The upper half of a screen arm swivels on its lower half about a vertical axis, 180° each way, and this part is the journal. Measure from the seam between the halves. Above it, the part is fixed in a 30 mm bore, 20 mm deep, by an M5 set screw 6.5 mm up. Below it, it turns in a plastic sleeve whose bore starts at the seam with 30 mm diameter, narrows by 0.55° a side and ends 32.5 mm down. A nylon-tipped brake screw, 4 mm across the tip, comes through the sleeve 16 mm down; it should give drag and keep the halves from being lifted apart. The sleeve's flange takes the weight, and the part takes the 34 N m of bending from a 9 kg screen. 200,000 a year.

Bending of 34 N m sets the section, and a plain round part this long is quickest turned from stock tube. I choose 6061-T6 aluminium, 53 mm long with a 23.8 mm bore.

The upper 20 mm is turned to 29.96 mm, a close fit in the 30 mm bore, with a small chamfer to start it; the set screw bears on the plain surface. The lower 33 mm follows the sleeve's taper with 0.1 mm of play a side, and its end is chamfered to enter the sleeve.

For the brake tip I cut a groove 5 mm wide and 1 mm deep, centred 16 mm below the seam. The tip can run round in it, and the groove's lower edge catches on the tip if the upper half is lifted. This is the weakest place, with 1.9 mm of wall, yet 34,000 N mm / 923 mm³ is only 37 MPa. All of it is done in one set-up before parting off.

The part in CadQuery (millimetres):

```python
"""Elbow post. The origin is the elbow's seam; z points down, along the spigot."""

from math import radians, tan
import cadquery as cq

ELBOW_SWIVEL = (33, 33, 15)
POST_SOCKET = (30, 20, 6.5)
POST_BORE = 23.8
POST_PLAY = 0.04
SLEEVE_WALL = 1.5
SLEEVE_FLANGE = 1
SLEEVE_PLAY = 0.1
SEAT_TAPER = 0.55
GROOVE_W = 5
GROOVE_DEEP = 1


def slope(angle):
    return tan(radians(angle))


def turned(*corners):
    """A solid of revolution about z through corners (r, z)."""
    return cq.Workplane("XZ").polyline(corners).close().revolve(360, (0, 0), (0, 1))


def socket_r(swivel, z, lean=SEAT_TAPER):
    """The lower half's socket, which holds the sleeve. Socket, sleeve and spigot share one slight taper; z counts from the socket's mouth, 1 mm below the seam."""
    return swivel[0] / 2 - z * slope(lean)


def spigot_r(swivel, z):
    """z counts from the seam."""
    return socket_r(swivel, z - SLEEVE_FLANGE) - SLEEVE_WALL - SLEEVE_PLAY


def groove(swivel):
    """The brake screw's groove: z of its upper edge, and its radius."""
    start = SLEEVE_FLANGE + swivel[2] - GROOVE_W / 2
    return start, round(spigot_r(swivel, start) - GROOVE_DEEP, 1)


def spigot_cut(swivel):
    """What is turned off below the seam: the tapered seat, the brake screw's groove and the lead-in."""
    (z, r), top, seat = groove(swivel), swivel[1], lambda z: (spigot_r(swivel, z), z)
    return turned(
        seat(0),
        (25, 0),
        (25, top),
        (spigot_r(swivel, top) - 0.8, top),
        seat(top - 0.8),
        seat(z + GROOVE_W),
        (r, z + GROOVE_W),
        (r, z),
        seat(z),
    )


r, bore, seat = (POST_SOCKET[0] - POST_PLAY) / 2, POST_BORE / 2, POST_SOCKET[1]
post = turned(
    (bore, -seat),
    (r - 0.4, -seat),
    (r, 0.4 - seat),
    (r, ELBOW_SWIVEL[1]),
    (bore, ELBOW_SWIVEL[1]),
).cut(spigot_cut(ELBOW_SWIVEL))

result = post
```
